Between the two sides of a spraying drone's landing gear runs a level crossbar, which also carries the radar. Please design the bar; 20,000 a year.

Distances are from its middle. At each end is a fitting with a socket of 14.1 mm bore, 20 mm deep, its floor at ±198.6. A vertical 3 mm rivet crosses it at ±188.6. The side tubes that bear these fittings lie at ±207.

The radar stands on the bar and an altimeter hangs below it. Both have half-round saddles for a 14 mm round, and two vertical M4 bolts at ±18 draw them together through the bar. They weigh about 0.8 kg together. At 12 g on landing that makes 94 N; allow 100 N.

It hangs in the spray all day.

Sockets and saddles settle a 14 mm round. What is left to choose is the material and the wall.

The bar is 6061-T6 tube with a 1 mm wall, sawn to 397 mm to reach both socket floors. The weak place is at the radar's bolts, where 4.2 mm holes pierce the top and bottom of the tube, just where bending works hardest. Each bolt brings 50 N at 189 mm from the side tube, or 9.5 N·m. With the holes taken off, the section modulus falls from 124 to 73 mm³, and the stress is 129 MPa. Yield is near 276, so the thin wall stays, and the bar weighs 44 g.

All four holes are vertical and drilled in one jig, two of 4.2 mm and two of 3.1 mm, so that the radar stands level. The tube is anodised against the spray.

CAD program (FreeCAD, mm):

```python
"""Cross tube."""

import FreeCAD as App
import Part
from FreeCAD import Vector

X, Z = Vector(1, 0, 0), Vector(0, 0, 1)
BOTH = (1, -1)


def pair(x, y):
    return [(x, y), (x, -y)]


def cross_hole(at, along, d, width):
    """A hole right through something of that width, whose middle is at."""
    return Part.makeCylinder(d / 2, width + 4, at - along * (width / 2 + 1), along)


FRAME_Z = 444
RAIL_Y = 136
BELLY_T = 2.5
THIN_WALL = 1
BRACE_D, BRACE_Z = 14, 188
LEG_TOP, LEG_FOOT = Vector(168, RAIL_Y, FRAME_Z - BELLY_T), Vector(344, 256, 13.5)
LEG_UP = (LEG_TOP - LEG_FOOT).normalize()
BRACE_UP = (BRACE_Z - LEG_FOOT.z) / LEG_UP.z
BRACE_AT = LEG_FOOT + LEG_UP * BRACE_UP
TEE_SEAT = 20
TEE_FLOOR = 1.5
RADAR_LEGS = pair(0, 18)


def tee_floor(through):
    """How far from the crossing the branch tube of a tee ends."""
    return through / 2 + TEE_FLOOR


CROSS_HALF = BRACE_AT.y - tee_floor(BRACE_D)

d, wall, start, end = BRACE_D, THIN_WALL, -CROSS_HALF, CROSS_HALF
holes = [cross_hole(X * (s * (CROSS_HALF - TEE_SEAT / 2)), Z, 3.1, BRACE_D) for s in BOTH]
holes += [cross_hole(X * y, Z, 4.2, BRACE_D) for x, y in RADAR_LEGS]

outer = Part.makeCylinder(d / 2, end - start, X * start, X)
inner = Part.makeCylinder(d / 2 - wall, end - start + 2, X * (start - 1), X)
tube = outer.cut(inner)
# A quarter turn keeps the seams clear of the holes
tube.rotate(Vector(0, 0, 0), X, 90)

result = tube.cut(holes)
Part.show(result)
```
